The rear rail of a light gantry guides it, and its belt drive hangs on the same support: this part. Datum: cabinet middle, front face of a 3 mm bulkhead, top of the side walls.

- Rail: size 12, 745 long, centred at x = -10, y = -17, seat at z = 25, M3 holes every 25 mm, of which every third from each end takes a screw, ten in all. It is the master rail and must line up without adjustment. A buffer with an M3 stud stands at each end.
- Side walls: M4 threads at x = ±449, y = -15; inner faces at x = ±460.5.
- Bulkhead: M4 screws from behind at x = ±110 and ±320, z = 11.
- Two 8 mm plates, mid-height z = 15, carry motor and idler at x = -405 and 390. The belt runs at y = -52 and pulls the gantry with up to 80 N.
- A sheet guard is screwed on from below at x = 0 and ±300, y = -20, M4.
- Gantry up to 4.2 kg. Acid mist. 60 a year.

The bulkhead holds this beam at four points no more than 220 mm apart, so sag is no concern. What sizes it is the number of things that bolt to it. I take 30 × 25 mm flat bar in 6061, sawn to 914 mm, drilled and tapped on the mill, and anodised.

Its 30 mm depth brings the front face to within 22 mm of the belt. At the idler both strands can carry the belt's 80 N, so its plate is turned by 160 N × 22 mm = 3.5 N m, or about 200 N on each of two M4 screws 18 mm apart. That is little for an M4, and the motor's plate gets less. Those screws go right through from the back, with sunk heads, into the plates' edges. The heads have to lie below the rear face, because the bulkhead covers it.

Two reamed holes behind the rail take 3 mm dowel pins. The rail is pushed against them while it is screwed down, so it lines up without a gauge. The guard's threads are in the underside.

The model, in CadQuery:

```python
"""Rear beam. The brief's datum lies at x = 0, y = 230, z = 512 here."""

import cadquery as cq

SIDES = (-1, 1)
BAND_Z = 512
THIN = 0.91
SEAM_X = 449
BULKHEAD_Y = 230
BULKHEAD_T = 3.04
RAIL = {12: dict(high=8, pitch=25, long=45)}  # miniature rails with long carriages
RAIL_SINK = 4.5
BUFFER_D = 10
PLATE_T = 8
PIN_SEAT = {3: 2.98}
X_TRAVEL = 700
X_HOME = -360
BEAM_HALF = 457
BEAM_TOP = 537
REAR_BEAM_Y = (200, BULKHEAD_Y)
X_RAIL_Y = 213
X_MOTOR_X = -405
X_IDLER_X = 390
X_PLATE_Z = 523
GUARD_HALF = 370
GUARD_Y = X_RAIL_Y - 17
GUARD_HOLE = 14
PITCH = {3: 0.5, 4: 0.7}
CLEARANCE = {4: 4.5}
COUNTERBORE = {4: 7.6}


def tap_depth(d, length):
    """Tapped holes, a good three pitches deeper than the screws."""
    return length + round(3.3 * PITCH[d], 1)


def rail_holes(size, length):
    pitch = RAIL[size]["pitch"]
    count = int((length - 12) // pitch) + 1
    return [(k - (count - 1) / 2) * pitch for k in range(count)]


RAIL_LENGTH = X_TRAVEL + RAIL[12]["long"]
RAIL_X = X_HOME + X_TRAVEL / 2
holes = rail_holes(12, RAIL_LENGTH)
every = 2 if len(holes) < 10 else 3
used = [s for k, s in enumerate(holes) if min(k, len(holes) - 1 - k) % every == 0]

RAIL_SCREWS = [(RAIL_X + s, X_RAIL_Y) for s in used]
# The studs of the rubber stops at both ends.
BUFFERS = [(RAIL_X + i * (RAIL_LENGTH + BUFFER_D) / 2, X_RAIL_Y) for i in SIDES]
# Two pins that a master rail is pushed against.
DATUMS = [(RAIL_X + i * (RAIL_LENGTH / 2 - 20), X_RAIL_Y + 12 / 2 + 1.5) for i in SIDES]
BEAM_SCREWS = [(i * SEAM_X, sum(REAR_BEAM_Y) / 2) for i in SIDES]
GUARD_SCREWS = [(k * (GUARD_HALF - 70), GUARD_Y + GUARD_HOLE) for k in (-1, 0, 1)]

# Points on the back are (z, x).
BULKHEAD_TOP_SCREWS = [(BAND_Z + 11, i * x) for i in SIDES for x in (110, 320)]
X_PLATE_SCREWS = [(X_PLATE_Z + PLATE_T / 2, x + i * 9) for x in (X_MOTOR_X, X_IDLER_X) for i in SIDES]

top = cq.Workplane("XY", origin=(0, 0, BEAM_TOP))
underside = cq.Workplane("XY", origin=(0, 0, BAND_Z))
back = cq.Workplane("ZX", origin=(0, BULKHEAD_Y, 0))

beam = (
    cq.Workplane("XY", origin=(0, sum(REAR_BEAM_Y) / 2, BAND_Z))
    .box(2 * BEAM_HALF, REAR_BEAM_Y[1] - REAR_BEAM_Y[0], BEAM_TOP - BAND_Z, centered=(True, True, False))
)

# Tapped holes
beam = (
    beam.copyWorkplane(back)
    .pushPoints(BULKHEAD_TOP_SCREWS)
    .hole(4, tap_depth(4, 12) - BULKHEAD_T)
    .copyWorkplane(underside)
    .pushPoints(GUARD_SCREWS)
    .circle(4 / 2)
    .cutBlind(tap_depth(4, 8) - THIN)
    .copyWorkplane(top)
    .pushPoints(RAIL_SCREWS)
    .hole(3, tap_depth(3, 10) - (RAIL[12]["high"] - RAIL_SINK))
    .copyWorkplane(top)
    .pushPoints(BUFFERS)
    .hole(3, tap_depth(3, 5))
)

# Datum pins
beam = beam.copyWorkplane(top).pushPoints(DATUMS).hole(PIN_SEAT[3], 10)

# Counterbored clearance holes.
beam = (
    beam.copyWorkplane(top)
    .pushPoints(BEAM_SCREWS)
    .cboreHole(CLEARANCE[4], COUNTERBORE[4], BEAM_TOP - (BAND_Z + 15))
    .copyWorkplane(back)
    .pushPoints(X_PLATE_SCREWS)
    .cboreHole(CLEARANCE[4], COUNTERBORE[4], 8)
)

result = beam
```
